Behind the machinery of an upright laboratory freezer, a wall must tie the deck's two sides together and leave an opening through which the last tube joints are brazed. With x to the right of the centreline as seen from the front and z up from the ground, it lies against 24 mm side flanges with outer edges at x ±515 and a floor flange from z 75 to 100, ends below the cabinet at z 435, and takes 300 N, half of a 600 N sideways push when the freezer is moved. It carries an 800 × 320 mm cover centred at x 40, z 255, with 4.2 mm tapping screws at x -345 and 425, z 135 and 375, a switch for a 22 × 30 mm cut-out at x -450, z 330, and 16 mm round fittings at x -470, z 190 and x -450, z 390; 3,000 are needed a year.

The cover sets how large the access opening can be. I cut it 740 × 280 mm, which leaves the cover 30 mm of land at each end and 20 mm above and below. The four screws bite in the middle of the end lands, in 3.3 mm holes.

The wall is a flat sheet of 2 mm DC01 steel, 1,026 × 358 mm, turret-punched, welded to the flanges and powder-coated. It stays 2 mm inside the deck's outer faces and 1 mm below the cabinet.

The opening makes it a frame, and the weak places are the 39 mm strips above and below. A 300 N push gives each strip end 300 × 319 / 4 = 24 N·m. On 2 × 39² / 6 = 507 mm³ that is about 47 MPa, before the flanges behind help.

The switch has its 22 × 30 mm cut-out, and the cord gland and alarm socket have 16.5 mm holes, all in the wide strip on the left.

CAD program (CadQuery, mm):

```python
"""Deck rear, drawn flat: x is the brief's x, y is height from the wall's middle (the brief's z 255), z runs forward from the outer face."""

import cadquery as cq

WIDTH = 1030
CLEARANCE, DECK_TOP = 75, 435
EDGE_BREAK = 0.2  # on the panels' cut edges that a hand meets
FRAME_T = 2
DECK_H = DECK_TOP - CLEARANCE
DECK_MID = (DECK_TOP + CLEARANCE) / 2
HATCH = (740, 280)
BREAKER_CUT = (22, 30)


def corners(x, y):
    return [(i * x, j * y) for i in (-1, 1) for j in (-1, 1)]


# Places on the panel, from its middle
HATCH_MID = (40, 0)
MAINS_SWITCH = (-450, 330 - DECK_MID)
GLAND = (-470, 190 - DECK_MID)
ALARM_SOCKET = (-450, 390 - DECK_MID)
COVER_SCREWS = [(HATCH_MID[0] + x, HATCH_MID[1] + y) for x, y in corners(385, 120)]


def flared(plane, width, length):
    """A bar through the sheet, widened at both faces to break the edges along it."""
    a, e, t = width / 2, EDGE_BREAK, FRAME_T
    return (
        cq.Workplane(plane)
        .polyline([
            (-a - e, 0), (a + e, 0), (a, e), (a, t - e),
            (a + e, t), (-a - e, t), (-a, t - e), (-a, e),
        ])
        .close()
        .extrude(length / 2, both=True)
    )


def opening(spot, w, h):
    """A rectangular cutout whose edge breaks stop square at its corners."""
    return flared("XZ", w, h).union(flared("YZ", h, w)).translate((*spot, 0))


result = (
    cq.Workplane("XY")
    .box(WIDTH - 2 * FRAME_T, DECK_H - 2, FRAME_T, centered=(True, True, False))
    .faces("|Z")
    .edges()
    .chamfer(EDGE_BREAK)
    .cut(opening(HATCH_MID, *HATCH))
    .cut(opening(MAINS_SWITCH, *BREAKER_CUT))
    .faces(">Z")
    .workplane(origin=(0, 0, 0))
    .pushPoints(COVER_SCREWS)
    .hole(3.3)
    .faces(">Z")
    .workplane(origin=(0, 0, 0))
    .pushPoints([GLAND, ALARM_SOCKET])
    .hole(16.5)
)
```
